A drone's motor controller sits in an open-backed metal case beside the arm tube. This part closes the case and also carries it. Datum: z = 0 at the edges of the two brackets that it is fixed to, outward positive; x = 0 at the case's middle, along the tube.

- Brackets: 6 mm thick, centred at x = ±45.5, with M3 threads at y = ±14.
- Case: 84 x 34 mm, with M2 threads at x = ±39.5, y = ±14, and a hard stop round each.
- Between the stops a foam seal, 1 mm thick, is squeezed to 0.65 mm.
- Leads leave both ends of the case within y = ±10.5.
- The tube's surface is 2 mm behind z = 0.
- The complete controller weighs about 100 g; allow ten times that for shaking.
- Rain and dust; 1,200 a year.

One flat sheet can both seal and carry, so there is nothing to bend. It is laser cut from 5052-H32, 2 mm thick, and the four M2 holes are countersunk in a jig, which leaves the face toward the tube flat.

The middle covers the case's full 84 x 34 mm. At each corner an ear 6 mm wide runs on past the case to the bracket's M3 thread, for 97 mm overall. Between the ears the ends are cut back over 22 mm, where the leads come out.

Shaking at ten times the weight is 10 N, or 2.5 N an ear. With 6 mm between the two screws that is 15 N mm on 4 mm³, about 4 MPa, so strength does not set the thickness.

The M2 screws pull the lid onto the case's stops, and these set the squeeze of the seal, not the fitter's hand. All outer corners are rounded to 1.5 mm.

The model, in FreeCAD:

```python
"""Controller lid, drawn the other way up from the datum: z = 0 is the face on the case, z = 2 the countersunk face on the brackets."""

import FreeCAD as App
import Part
from FreeCAD import Vector

CLEAR = {2: 2.4, 2.5: 2.9, 3: 3.4, 4: 4.1}
CASE_L = 84
CASE_W = 34
LID_T = 2
LID_SCREW_X, LID_SCREW_Y, EAR_X, EAR_W = 39.5, 14, 45.5, 6
LID_SINK = 4.5


def corners(x, y):
    return [(x, y), (-x, y), (-x, -y), (x, -y)]


length = 2 * EAR_X + EAR_W
lid = Part.makeBox(length, CASE_W, LID_T, Vector(-length / 2, -CASE_W / 2, 0))
gap = CASE_W - 2 * EAR_W
notches = [
    Part.makeBox(10, gap, LID_T, Vector(x, -gap / 2, 0))
    for x in (-CASE_L / 2 - 10, CASE_L / 2)
]
lid = lid.cut(notches)
lid = lid.makeFillet(1.5, [e for e in lid.Edges if e.BoundBox.ZLength > LID_T / 2])

holes = []
for x, y in corners(EAR_X, LID_SCREW_Y):
    holes.append(Part.makeCylinder(CLEAR[3] / 2, LID_T, Vector(x, y, 0)))

# 90 degree countersinks: as deep as the difference of the radii
sink_depth = (LID_SINK - CLEAR[2]) / 2
for x, y in corners(LID_SCREW_X, LID_SCREW_Y):
    holes.append(Part.makeCylinder(CLEAR[2] / 2, LID_T, Vector(x, y, 0)))
    holes.append(Part.makeCone(CLEAR[2] / 2, LID_SINK / 2, sink_depth, Vector(x, y, LID_T - sink_depth)))

result = lid.cut(holes)
Part.show(result)
```
